When a vehicle wheelchair lift is folded, a pawl in its base keeps it from drifting open. This part turns the pawl, either from a solenoid at the right-hand tower or by hand.

Datum: the turning axis, 12 mm above the floor, with y = 0 at the pawl.

- Three plastic bearings, 10.5 mm bore, 12 mm thick, at y = −31, 31 and 490.
- Pawl with a 10 mm bore at y = 0, fixed by a 3 mm spring pin.
- The tower's outer face is at y = 517; solenoid and spring are mounted outside it, 14 mm from that face.
- The solenoid pushes 58 mm above the axis, with 15 mm of stroke; the pawl needs 14° to open.
- A return spring hooks on 94 mm above the axis.
- A cover hides the mechanism, its wall 42 mm from the axis on the side to which the solenoid pushes, and the attendant must be able to open the lock from outside it.
- Damp and road salt. 2,000 a year.

Shaft, lever and handle can all be one bent bar, with no joint to work loose. I use 10 mm S355 round bar, bent cold and zinc plated.

The straight part runs from y = −41, just past the first bearing, to y = 531, in line with the solenoid and 9 mm clear of the tower. There it turns up for 120 mm. At 58 mm up, 14° takes 58 × tan 14° = 14.5 mm, just inside the solenoid's 15 mm.

The last 75 mm turns level, and 33 mm of it stands out of the cover as the handle. Pressing its end down about 20 mm opens the lock. Both bends have a 15 mm radius on the centre line.

Two 3 mm cross holes finish it: one at y = 0 for the pawl's pin, one 94 mm up for the spring's hook. The bearings and pawl slide on from the straight end.

CAD program (OpenSCAD, mm):

```openscad
// Latch rod.

$fn = 96;

LATCH = [72, 12];
LATCH_D = 10;
LATCH_END = [-41, 531];
LATCH_LEVER = 120;
LATCH_HANDLE = 75;
LATCH_BEND = 15;
SPRING_POST = [126, 106];

eps = 0.01;

module rod(length) {
    cylinder(d = LATCH_D, h = length);
}

module bend() {
    rotate_extrude(angle = 90)
        translate([LATCH_BEND, 0])
            circle(d = LATCH_D);
}

module part() {
    translate([0, LATCH_END[0], 0])
        rotate([-90, 0, 0])
            rod(LATCH_END[1] - LATCH_END[0] - LATCH_BEND + eps);

    translate([0, LATCH_END[1] - LATCH_BEND, LATCH_BEND])
        rotate([0, 90, 0])
            bend();

    translate([0, LATCH_END[1], LATCH_BEND - eps])
        rod(LATCH_LEVER - 2 * LATCH_BEND + 2 * eps);

    translate([-LATCH_BEND, LATCH_END[1], LATCH_LEVER - LATCH_BEND])
        rotate([90, 0, 0])
            bend();

    // the end is pressed down to open the lock by hand
    translate([-LATCH_HANDLE, LATCH_END[1], LATCH_LEVER])
        rotate([0, 90, 0])
            rod(LATCH_HANDLE - LATCH_BEND + eps);
}

// for the pawl's pin and the spring's hook
module pin_hole() {
    cylinder(d = 3, h = 20, center = true);
}

module hook_hole() {
    translate([0, LATCH_END[1], SPRING_POST[1] - LATCH[1]])
        rotate([90, 0, 0])
            cylinder(d = 3, h = 20, center = true);
}

difference() {
    part();
    pin_hole();
    hook_hole();
}
```
